This piece joins the robot's forearm to its elbow. Datum: the forearm's axis, with z = 0 on the output face of the motor unit that twists the forearm, and x along the elbow's axis.

That output has a 16 mm pilot, 1.5 high, and four M2.5 threads on a 24 mm circle; the unit's fixed rim, 52 mm across, lies just 1 mm below the face. Two elbow supports stand on you with their feet at z 6. One covers x 12 to 18, with M3 threads at (15, ±19.5) and dowel holes at (15, ±11). The other covers x −38 to −30, with threads at (−34, ±8) and dowel holes at (−34, ±14.5). Dowels are 2.5 mm. The supports must share one axis.

A 3 mm cable comes up through the output, bends at a radius of 9.3 mm and leaves level toward (−22, −20), its middle at z 7.9. The elbow's motor above it reaches down to z 10.5. The moulded cover's rounded edge comes close under the −x end. Its inside is round about the elbow's axis, which lies at z 39.5: flat at x −40 out to a radius of 35.2, then bevelled in three steps, to x −37.9 at a radius of 40.3, x −34.0 at 44.3 and x −28.9 at 46.5. The elbow gives 30 Nm at peak. Quantity: 400 a year.

With feet at z 6 the bridge is a 6 mm plate, milled from 6061. It narrows from 48 mm at the motor's support to about 35 mm at the other, following their feet.

The supports carry the two ends of one axis, so each is set by two dowels and the screws only clamp. At peak, 30 Nm over the 39 mm between the first support's screws makes a pull of about 770 N in one of them, light work for M3. The same moment goes on into the output through the four M2.5 screws, in two rows 17 mm apart, with about 880 N in each of two. That is the hardest-worked joint here: it takes screws of class 12.9, tightened to about 2.2 kN.

The supports' screws come from below, the first support's right over the twist unit's fixed rim. Their heads are sunk 3 mm so that nothing sweeps against it. The output's M2.5 heads are sunk from above.

The cable passes between the plate and the elbow's motor, 0.35 mm clear of the bore's upper edge, which is rounded by 0.5 mm to spare the jacket. It gets no slot in the plate: one toward −x, 7 mm wide and 4 mm deep, is off its way, and leaves a skin of only 0.5 mm where it meets the cut below. The underside at the −x end is cut back 1.5 mm for the cover's edge. The screw heads there end at z 0 and clear the cover by 0.8 mm. With a sharp lower edge, the plate's two corners come within 0.1 mm of it, which a moulded cover cannot keep. So the lower edge round that end is bevelled by 1 mm, which leaves about 0.65 mm.

The model, in OpenSCAD:

```openscad
// Elbow bridge. Sits on the forearm's twist output and carries the elbow module's ring and the idler.
// Here z = 0 is the elbow's axis; the output face, the brief's z = 0, lies at z = -39.5.

$fn = 96;

FORK_GAP = 44;
GEAR = 21;  // depth of the elbow's reducer
FLANGE = 5;
ELBOW_SEAT = FORK_GAP - (GEAR + FLANGE);

PILOT = 16;  // spigot on the wrist module's output
OUT_BOLTS = 24;
OUT_COUNT = 4;
LEAD_IN = 0.4;
BORE_FILLET = 0.5;

PLATE = 6;
THINNER = 1.5;
BEVEL = 1;
DOWEL = 2.5;
BRIDGE_Z = -39.5;
BRIDGE_SCREWS = [for (x_y = [[15, 19.5], [-34, 8]], side = [1, -1]) [x_y[0], side * x_y[1]]];
BRIDGE_DOWELS = [for (x_y = [[15, 11], [-34, 14.5]], side = [1, -1]) [x_y[0], side * x_y[1]]];

// clearance hole and counterbore
M2_5 = [2.9, 5.2];
M3 = [3.4, 6.2];

// plan: half widths at both ends, and the corners' radii
FRONT = 24;
BACK = 17.3;
BACK_X = -37.5;
FRONT_R = 2;
BACK_R = 4;

eps = 0.01;

taper = atan((FRONT - BACK) / (ELBOW_SEAT - BACK_X));

// Centre of a corner's round, at x, tangent to the tapered side
function corner(x, r) = [x, FRONT - (ELBOW_SEAT - x) * tan(taper) - r / cos(taper)];

// The plan from z up to the plate's top, with its lower edges bevelled
module slab(z, bevel = 0) {
    hull()
        for (c = [[corner(ELBOW_SEAT - FRONT_R, FRONT_R), FRONT_R],
                  [corner(BACK_X + BACK_R, BACK_R), BACK_R]],
             side = [1, -1])
            translate([c[0][0], side * c[0][1], z]) {
                if (bevel > 0)
                    cylinder(h = bevel, r1 = c[1] - bevel, r2 = c[1]);
                translate([0, 0, bevel])
                    cylinder(h = PLATE - z - bevel, r = c[1]);
            }
}

// Holes through the plate
module holes(spots, d) {
    for (spot = spots)
        translate([spot[0], spot[1], -eps])
            cylinder(h = PLATE + 2 * eps, d = d);
}

// Pilot bore for a module's output
module output_seat() {
    r = PILOT / 2;
    rotate_extrude()
        polygon(concat(
            [[0, -eps], [r + LEAD_IN, -eps], [r + LEAD_IN, 0], [r, LEAD_IN]],
            // the cable bends over the bore's upper edge
            [for (k = [0 : 16]) let (a = 180 - 90 * k / 16)
                [r + BORE_FILLET + BORE_FILLET * cos(a), PLATE - BORE_FILLET + BORE_FILLET * sin(a)]],
            [[r + BORE_FILLET, PLATE + eps], [0, PLATE + eps]]
        ));
}

module out_screws() {
    spots = [for (k = [0 : OUT_COUNT - 1]) let (a = 45 + 360 * k / OUT_COUNT)
        OUT_BOLTS / 2 * [cos(a), sin(a)]];
    holes(spots, M2_5[0]);
    for (spot = spots)
        translate([spot[0], spot[1], PLATE - 2.5])
            cylinder(h = 2.5 + eps, d = M2_5[1]);
}

module bridge_screws() {
    holes(BRIDGE_SCREWS, M3[0]);
    for (spot = BRIDGE_SCREWS)
        hull()
            for (run = [0, 9])
                translate([spot[0] + sign(spot[0]) * run, spot[1], -eps])
                    cylinder(h = 3 + eps, d = M3[1]);
}

translate([0, 0, BRIDGE_Z])
difference() {
    union() {
        // the end toward -x stays so thin, and bevelled, to leave room for the cover's round edge
        slab(THINNER, BEVEL);
        // the rest has its full thickness and square edges
        intersection() {
            slab(0);
            translate([-31, -30, -1])
                cube([76, 60, PLATE + 2]);
        }
    }
    output_seat();
    out_screws();
    bridge_screws();
    holes(BRIDGE_DOWELS, DOWEL);
}
```
